The hub joins a motor shaft to the sliding friction disc of its holding brake.

Stations from the shaft's shoulder, toward the rear:
- The shaft's seat is 18.015 mm across, from 0 to 9.5 mm. A 4 × 4 × 8 mm key is centred at 4.5 and stands 1.5 mm proud.
- The disc lies at 4.4 to 9.4 mm. It has a 25.1 mm square hole with 3.5 mm corner radii and a 0.3 mm chamfer on its front edge, and must slide freely.
- A fixed steel plate with a 34 mm bore surrounds the hub at 2.1 to 4.4 mm.
- The brake's armature, with a 19 mm bore, begins at 9.4 mm.

The hub carries up to 5 N m, in both directions, and must not rattle on the shaft. The brake is pushed on from the rear by hand, so the disc has to find the hub easily. The yearly need is 30,000.

A square outside with a keyed bore would take broaching and milling from bar. Pressed from powder and sintered, it comes out of the die nearly finished, and 30,000 a year pays for that die.

The hub is 25 mm square, which gives the disc 0.1 mm of play. Sharp corners would measure 35.4 mm across and foul the plate's 34 mm bore. With 4 mm radii they measure 32 mm and turn clear.

The bore is 18 mm, about 0.015 mm tight on the shaft, so it doesn't rattle, and the key backs the fit. The wall is only 3.5 mm at the flats, so the keyway lies in a corner, where 5.2 mm remains above it.

It is 9 mm long and ends 0.4 mm before the armature. The last 0.8 mm tapers at 45° to lead the disc on. A flat land 0.2 mm wide goes round the foot of the taper, because a punch with a feather edge there would chip. The disc can come to rest on this land; shifted 0.2 mm sideways, its chamfer catches the edge of the square and leads it the rest of the way.

The model, in FreeCAD:

```python
"""Brake hub. Its keyway lies in a corner of the square, where the wall is thickest."""

import FreeCAD as App
import Part
from FreeCAD import Vector

SQUARE = 25
SQUARE_R = 4
SQUARE_LEAD = 0.8
PUNCH_LAND = 0.2
BRAKE_HUB_L = 9
BRAKE_HUB_BORE = 18
HUB_KEY_W = 4
HUB_KEY_DEPTHS = (2.5, 1.8)
bore = BRAKE_HUB_BORE


def rounded_box(length, width, height, radius, corner):
    box = Part.makeBox(length, width, height, corner)
    upright = [e for e in box.Edges if abs(e.tangentAt(e.FirstParameter).z) > 0.99]
    return box.makeFillet(radius, upright)


hub = rounded_box(SQUARE, SQUARE, BRAKE_HUB_L - SQUARE_LEAD, SQUARE_R, Vector(-SQUARE / 2, -SQUARE / 2, 0))

# a lead-in for the disc, behind the flat land that a punch needs
side = SQUARE - 2 * PUNCH_LAND
lead = rounded_box(side, side, BRAKE_HUB_L, SQUARE_R - PUNCH_LAND, Vector(-side / 2, -side / 2, 0))
top_edges = [e for e in lead.Edges if e.CenterOfMass.z > BRAKE_HUB_L - 0.01]
lead = lead.makeChamfer(SQUARE_LEAD, top_edges)

hub = hub.fuse(lead).removeSplitter()
hub = hub.rotated(Vector(0, 0, 0), Vector(0, 0, 1), 45)

key_w = HUB_KEY_W + 0.1
keyway = rounded_box(BRAKE_HUB_BORE / 2 + HUB_KEY_DEPTHS[1], key_w, BRAKE_HUB_L, 0.4, Vector(0, -key_w / 2, 0))
hub = hub.cut(Part.makeCylinder(bore / 2, BRAKE_HUB_L)).cut(keyway)

result = hub.removeSplitter()
Part.show(result)
```
